A tracked carrier's box-shaped hull needs an upright at its front right corner, 24 a year. Heights count from its foot, which is level with the hull's underside. A 70 mm wide top rail rests on it at 420 mm; a bottom rail, 70 wide and 50 high, butts against its rear face from 0 to 50, and a 70 × 20 mm cross rail against its inner face from 0 to 20, with a shelf support above it from 320 to 350. All are welded.

The front panel is held by ST4.8 tapping screws at 35, 220 and 405 mm, 13 mm outward of the post's middle. The side panel has them at 50 and 265 mm, 13 mm forward of the middle. At worst the whole 2.95 kN deck load stands on this one post. It works in snow and mud.

With 70 mm rails meeting it on three sides, a 70 × 70 mm square tube gives every joint a full face to weld to. I saw it 420 mm long from 6063-T6 and drill it in a jig.

Strength does not set the wall: 2,950 N over 804 mm² is under 4 MPa. The panel screws do. An ST4.8 thread has a pitch of 1.6 mm, so a 3 mm wall holds nearly two pitches, and no nuts are needed inside a closed tube.

The five pilots are 3.8 mm, three in the front wall and two in the outer wall. Their offsets make the post right-handed.

The model, in CadQuery:

```python
"""Right corner post."""

import cadquery as cq

HULL_TOP = 650
HULL_BOTTOM = 180
PANEL_T, FRAME_Y = 2, 326
TUBE, RAIL_H, TUBE_R = 70, 50, 3
WALL = 3
RAIL_Y = FRAME_Y - TUBE / 2
CORNER_X = PANEL_T + TUBE / 2
POST_TOP = HULL_TOP - RAIL_H
PILOT = 3.8
SCREW_EDGE = 24
SIDE_CORNER_Z = 445
SIDE_FOOT_Z = 230
END_Y = 304
END_Z = (215, 400, 585)


def box_section(w, h, wall, length, r=TUBE_R):
    outer = cq.Workplane("XY").rect(w, h).extrude(length).edges("|Z").fillet(r)
    bore = cq.Workplane("XY").rect(w - 2 * wall, h - 2 * wall).extrude(length)
    return outer.cut(bore)


def corner_post_holes(side):
    end_holes = (
        cq.Workplane("YZ", origin=(-TUBE / 2, 0, 0))
        .pushPoints([(side * (END_Y - RAIL_Y), z - HULL_BOTTOM) for z in END_Z])
        .circle(PILOT / 2)
        .extrude(WALL + 1)
    )
    side_holes = (
        cq.Workplane("XZ", origin=(0, side * TUBE / 2, 0))
        .pushPoints([(SCREW_EDGE - CORNER_X, z - HULL_BOTTOM) for z in (SIDE_FOOT_Z, SIDE_CORNER_Z)])
        .circle(PILOT / 2)
        .extrude(side * (WALL + 1))
    )
    return end_holes, side_holes


length = POST_TOP - HULL_BOTTOM
end_holes, side_holes = corner_post_holes(-1)

result = box_section(TUBE, TUBE, WALL, length).cut(end_holes).cut(side_holes)
```
